On a welding robot's elbow, a two-part plastic clamp grips the cable trunks where their moving loop ends. This part sits between clamp and casting, and stops slack cable that swings up from below from hooking under the clamp. Datum: midway between two M5 threads in the casting's milled seat; y is up, x outward.
- Threads: 34 mm apart, level.
- Seat: 60 mm long, from y = -30 to 26.
- Clamp: 48 mm long and 18 thick, from y = -13.5 to 21. Its screws pass through this part, and their heads stand 6 mm proud of it.
- Spatter, and cable rubbing at every move.
- 150 a year.

The clamp needs a flat, hard backing, and the cable needs a slope to slide on. One bent strip gives both. It is 3 mm S235, laser-cut and folded once, 48 mm wide to match the clamp.

The flat leg runs from y = 21 down to -22, where the bend begins, so it backs the whole clamp but for the 1 mm round at its own edges, and runs on 8.5 mm below it. Two 5.5 mm holes let the clamp's own screws hold it, and it needs no fixing of its own.

Below the clamp the strip turns outward and up, at 30° above level, and ends 28 mm out. The screw heads reach 3 + 18 + 6 = 27 mm from the seat, so the lip's tip stands 1 mm past them, and a cable that comes up from below slides outward, clear of clamp and heads. A lip that sloped outward and down would lead a cable within 27 mm of the seat inward, to hook in the corner at the casting.

The rising lip needs the long flat leg. It passes the clamp's lower outer edge with 2.9 mm to spare; from a leg that ended at y = -14 it would run 4 mm into the clamp. The bend reaches down to y = -28, 2 mm short of the seat's lower end.

Steel stands the rubbing and the spatter. The cable doesn't stand square laser-cut edges, so they are rounded to a radius of 1 mm on both faces, all round the strip, before it is folded.

CAD program (build123d, mm):

```python
"""Harness cleat. The brief's datum lies at (-72, -131, 154); outward is -X, up is +Y, and the strip's width runs along Z."""

from build123d import *

ADD = Mode.ADD
CUT = Mode.SUBTRACT
WAYS = {"+X": (1, 0, 0), "-X": (-1, 0, 0), "+Y": (0, 1, 0), "-Y": (0, -1, 0), "+Z": (0, 0, 1), "-Z": (0, 0, -1)}
CLEAR = {3: 3.4, 4: 4.5, 5: 5.5, 6: 6.6, 8: 9, 10: 11, 16: 17.5}


def grid(us, vs):
    return [(u, v) for u in us for v in vs]


def both(size, centre=0):
    return (centre - size, centre + size)


def outline(*corners):
    """A face through corners (u, v) or (u, v, radius)."""
    if sum(a[0] * b[1] - a[1] * b[0] for a, b in zip(corners, corners[1:] + corners[:1])) < 0:
        corners = corners[::-1]
    with BuildSketch() as sketch:
        Polygon(*[c[:2] for c in corners], align=None)
        for corner in corners:
            if len(corner) > 2 and corner[2]:
                fillet(sketch.vertices().sort_by_distance((*corner[:2], 0))[0], corner[2])
    return sketch.sketch.face()


def disc(d, at=(0, 0)):
    return Face(Wire.make_circle(d / 2, Plane((*at, 0))))


def folded(t, *points):
    """The section of a sheet that lies left of the line through points; inner bend radius t."""
    ways = [(Vector(b) - Vector(a)).normalized() for a, b in zip(points, points[1:])]
    near, far = [], []
    for point, before, after in zip(points, ways[:1] + ways, ways + ways[-1:]):
        left = Vector(-before.Y - after.Y, before.X + after.X) / (1 + before.dot(after))
        turn = round(before.cross(after).Z, 6)
        near.append((*point, turn and (2 * t if turn > 0 else t)))
        far.append((point[0] + t * left.X, point[1] + t * left.Y, turn and (t if turn > 0 else 2 * t)))
    return outline(*near, *far[::-1])


def station(axis, at):
    """The plane across an axis; its u and v are the other two axes, in the order x, y, z."""
    return {"X": Plane.YZ.offset(at), "Y": Plane.XZ.offset(-at), "Z": Plane.XY.offset(at)}[axis]


def prism(axis, sketches, start, end, mode=ADD):
    sketches = sketches if isinstance(sketches, list) else [sketches]
    add([Solid.extrude(station(axis, start) * s, Vector(WAYS["+" + axis]) * (end - start)) for s in sketches], mode=mode)


def rod(axis, points, d, start, end, mode=ADD):
    prism(axis, [disc(d, p) for p in points], start, end, mode)


ELBOW_SIDES = (-72, 35)
CLEAT_Y, CLEAT_Z, CLEAT_WIDE, CLEAT_T, CLEAT_TOP = -131, 154, 48, 3, -110
CLEAT_SCREWS = grid([CLEAT_Y], both(17, CLEAT_Z))
EDGE_ROUND = 1  # all round the strip, as the cable rubs on it; the holes lie under the clamp and stay square

left = ELBOW_SIDES[0]
with BuildPart() as part:
    # The lip rises outward at 30 degrees and sheds the cable; once rounded, its tip is 28 out
    prism("Z", folded(CLEAT_T, (left - 28.4, -147), (left, -163.4), (left, CLEAT_TOP)), *both(CLEAT_WIDE / 2, CLEAT_Z))
    across = part.edges().filter_by(Axis.Z)  # those of the tip and the top are cut, the others only bound the bend
    fillet([*part.faces().filter_by(Axis.Z).edges(), *across.sort_by(Axis.X)[:2], *across.sort_by(Axis.Y)[-2:]], EDGE_ROUND)
    rod("X", CLEAT_SCREWS, CLEAR[5], left - CLEAT_T, left, CUT)

result = part.part
```
